A binocular head has two halves on one hinge. The right one takes light from the hinge and leads it through prisms to the right eyepiece, 40 mm away. Heights count from the fixed neck below.

- Hinge post: 27.95 mm. The left half's knuckle, 38 mm across, occupies it from 35 to 70 mm up. A spring presses both halves down with 90 N.
- Swing: 12.5° inwards and 13.5° outwards from the middle setting, where the prism line points 56° right of forwards. Stop: a fixed 3 mm pin under that line, 27 mm from the hinge, 1.9 mm high.
- Prisms: 12 mm wide and high, glued in 4 mm up, reaching 46 mm from the hinge, square to it.
- Eyepiece flange: 70 mm up, two M3 screws 42 mm apart, their midpoint 2 mm outwards of the eyepiece axis.
- Front grip cover: 1 mm thick, 63 mm long, a 90° arc of 34.4 mm outer radius, glued on nearly flush.
- Swung by hand, wiped with ethanol; 2,000 a year.

If the prisms do not stand square to the hinge, the image wanders as the head is swung. So the casting only gives the form, and the hinge bore, the prism bed and the flange's threads are cut in one set-up.

A hollow, drafted shell at 2,000 a year suits die-cast A380, painted. It is open at the top, where the flange closes it, so the cores pull upwards. Walls are 2.8 mm at the rim, and about 1.8 mm at the thinnest behind the front recess for the grip cover.

The knuckle is 38 mm across and 35 mm high, half the hinge, with a 28 mm bore. Only the knuckle rests on the neck. The body hangs 0.3 mm clear, so the spring's 90 N makes its friction on the knuckle's end faces.

The bed is a groove 12.2 mm wide, milled 0.5 mm into the floor, which lines up the 12 mm prisms. Underneath, a curved track 3.3 mm wide and 1.9 mm deep, its roof 2.2 mm above the neck, runs over the stop pin, and its ends limit the swing.

The part in FreeCAD (millimetres):

```python
"""Right half."""

import math

import FreeCAD as App
import Part
from FreeCAD import Vector

DRAFT = 0.7
HALF_L = 70
HALF_FLOOR = 4
KNUCKLE_R = 19
POST_D = 28
SWING_R, SWING, SWING_IN, SWING_OUT, SWING_PIN_R, HEAD_PRISM = 40, 56, 12.5, 13.5, 27, 12
BED_L, BED_W = SWING_R + HEAD_PRISM / 2, HEAD_PRISM + 0.2
EYE_X = SWING_R * math.sin(math.radians(SWING))
EYE_Y = -SWING_R * math.cos(math.radians(SWING))
LEMON_SHIFT = 2
FLANGE_PITCH = 42
COVER_R = 34.4
COVER_T = 1
COVER_ANGLE = 90
BED_STOCK = 0.5
PITCH = {3: 0.5}

O, Y, Z = Vector(0, 0, 0), Vector(0, 1, 0), Vector(0, 0, 1)
LEMON = Vector(EYE_X + LEMON_SHIFT, EYE_Y, 0)
PRISM_BED = App.Placement(Vector(0, 0, HALF_FLOOR), App.Rotation(Z, SWING - 90))
COVER = App.Placement(LEMON + Vector(0, 10, HALF_L - 5), App.Rotation(Vector(1, 0, 0), 90.8))


def pad(profile, z0, z1, draft):
    """A solid from z0 to z1, narrowing by the draft; profile gives the wire for an inset."""
    inset = abs(z1 - z0) * math.tan(math.radians(draft))
    wires = [profile(0).translated(Vector(0, 0, z0)), profile(inset).translated(Vector(0, 0, z1))]
    return Part.makeLoft(wires, True, True)


def pad_disc(d, z0, z1, draft):
    """A round pad about the hinge."""
    height = abs(z1 - z0)
    inset = height * math.tan(math.radians(draft))
    return Part.makeCone(d / 2, d / 2 - inset, height, Vector(0, 0, z0), Vector(0, 0, z1 - z0))


def hole(x, y, d, depth):
    """A hole down from the top of the half."""
    return Part.makeCylinder(d / 2, depth, Vector(x, y, HALF_L), Vector(0, 0, -1))


def tapped(x, y, d, depth):
    return [hole(x, y, d, depth), hole(x, y, d - PITCH[d], depth + 3 * PITCH[d])]


def outline(*arcs):
    """A closed wire of arcs (x, y, radius, from, to), with straight lines in the gaps."""
    arcs = [Part.makeCircle(r, Vector(x, y, 0), Z, a, b) for x, y, r, a, b in arcs]
    edges = []
    for arc, following in zip(arcs, arcs[1:] + arcs[:1]):
        edges.append(arc)
        start = arc.valueAt(arc.LastParameter)
        end = following.valueAt(following.FirstParameter)
        if start.distanceToPoint(end) > 1e-6:
            edges.append(Part.makeLine(start, end))
    return Part.Wire(edges)


def oblong(x0, x1, y0, y1, r=0, inset=0):
    x0, x1, y0, y1 = x0 + inset, x1 - inset, y0 + inset, y1 - inset
    if r:
        r -= inset
        return outline(
            (x1 - r, y1 - r, r, 0, 90),
            (x0 + r, y1 - r, r, 90, 180),
            (x0 + r, y0 + r, r, 180, 270),
            (x1 - r, y0 + r, r, 270, 360),
        )
    return Part.makePolygon([Vector(x, y, 0) for x, y in ((x0, y0), (x1, y0), (x1, y1), (x0, y1), (x0, y0))])


def lemon(inset):
    """The outline of a head half: two arcs between flat ends."""
    shift, big, small = 10, 34.5 - inset, 5.5 - inset
    x = 55 / 2 - 5.5  # centres of the corner arcs
    y = math.sqrt((34.5 - 5.5) ** 2 - x ** 2) - shift
    a = math.degrees(math.atan2(y + shift, x))
    return outline(
        (x, y, small, 0, a),
        (0, -shift, big, a, 180 - a),
        (-x, y, small, 180 - a, 180),
        (-x, -y, small, 180, 180 + a),
        (0, shift, big, 180 + a, 360 - a),
        (x, -y, small, 360 - a, 360),
    )


def cover_sector(inner, outer, angle, y0, y1):
    """A part of a tube about Y that arches toward +Z."""
    section = Part.Face(oblong(inner, outer, y0, y1)).rotated(O, Y, -90 - angle / 2)
    return section.revolve(O, Y, angle)


def half_room():
    """The hollow of a head half: prism room, channel to the hinge, and the knuckle's cored bore."""
    room = pad(lambda i: lemon(2.8 + i), HALF_L, HALF_FLOOR + BED_STOCK, 1.2).translated(LEMON)
    lug = pad(lambda i: oblong(-9, 9, -4.1, 4.1, 3.6, i), 0, HALF_L, 1)
    for k in (1, -1):  # lugs for the flange screws
        room = room.cut(lug.translated(LEMON + Vector(k * (FLANGE_PITCH / 2 + 4.5), 0, 0)))
    channel = Part.makeLoft([
        oblong(0, 27, -6.3, 6.3).translated(Vector(0, 0, BED_STOCK)),
        oblong(0, 28, -7.4, 7.4).translated(Vector(0, 0, HALF_L - HALF_FLOOR)),
    ], True)
    room = room.fuse(channel.transformed(PRISM_BED.toMatrix()))
    room = room.fuse(pad_disc(POST_D - 1, HALF_L / 2, 0, 1))
    room = room.fuse(pad_disc(2 * KNUCKLE_R + 2, HALF_L, HALF_L / 2, 1))
    return room.removeSplitter()


def half_casting():
    """The right half has the lower knuckle."""
    body = pad(lemon, HALF_L, 0.3, DRAFT).translated(LEMON)
    body = body.makeFillet(2, [e for e in body.Edges if e.BoundBox.ZMax < 1])
    cover = cover_sector(COVER_R - COVER_T, COVER_R + 2, COVER_ANGLE + 1, -HALF_L, 0.3)
    body = body.cut(cover.transformed(COVER.toMatrix()))
    neck = pad(lambda i: oblong(15, 27, -10, 10, inset=i), HALF_L, 0.3, DRAFT)  # neck to the knuckle
    body = body.fuse(neck.rotated(O, Z, SWING - 90)).removeSplitter()
    body = body.fuse(pad_disc(2 * KNUCKLE_R, HALF_L / 2, 0, DRAFT)).removeSplitter()
    body = body.cut(half_room())

    # for the stop pin
    r = 3.3 / 2
    a0 = SWING - SWING_OUT - 90
    a1 = a0 + SWING_IN + SWING_OUT
    p0, p1 = [
        Vector(SWING_PIN_R * math.cos(math.radians(a)), SWING_PIN_R * math.sin(math.radians(a)), 0) for a in (a0, a1)
    ]
    track = Part.Wire([
        Part.makeCircle(SWING_PIN_R + r, O, Z, a0, a1),
        Part.makeCircle(r, p1, Z, a1, a1 + 180),
        Part.makeCircle(SWING_PIN_R - r, O, Z, a0, a1),
        Part.makeCircle(r, p0, Z, a0 + 180, a0 + 360),
    ])
    return body.cut(Part.Face(track).extrude(Vector(0, 0, 2.2)))


half = half_casting()
half = half.cut(hole(0, 0, POST_D, HALF_L))

# the prisms' bed, square to the hinge
slot = outline((0, 0, BED_W / 2, 90, 270), (BED_L, 0, BED_W / 2, 270, 450))
bed = Part.Face(slot).extrude(Vector(0, 0, BED_STOCK))
half = half.cut(bed.transformed(PRISM_BED.toMatrix()))

for k in (1, -1):
    for drill in tapped(LEMON.x + k * FLANGE_PITCH / 2, LEMON.y, 3, 8):
        half = half.cut(drill)

result = half.removeSplitter()
Part.show(result)
```
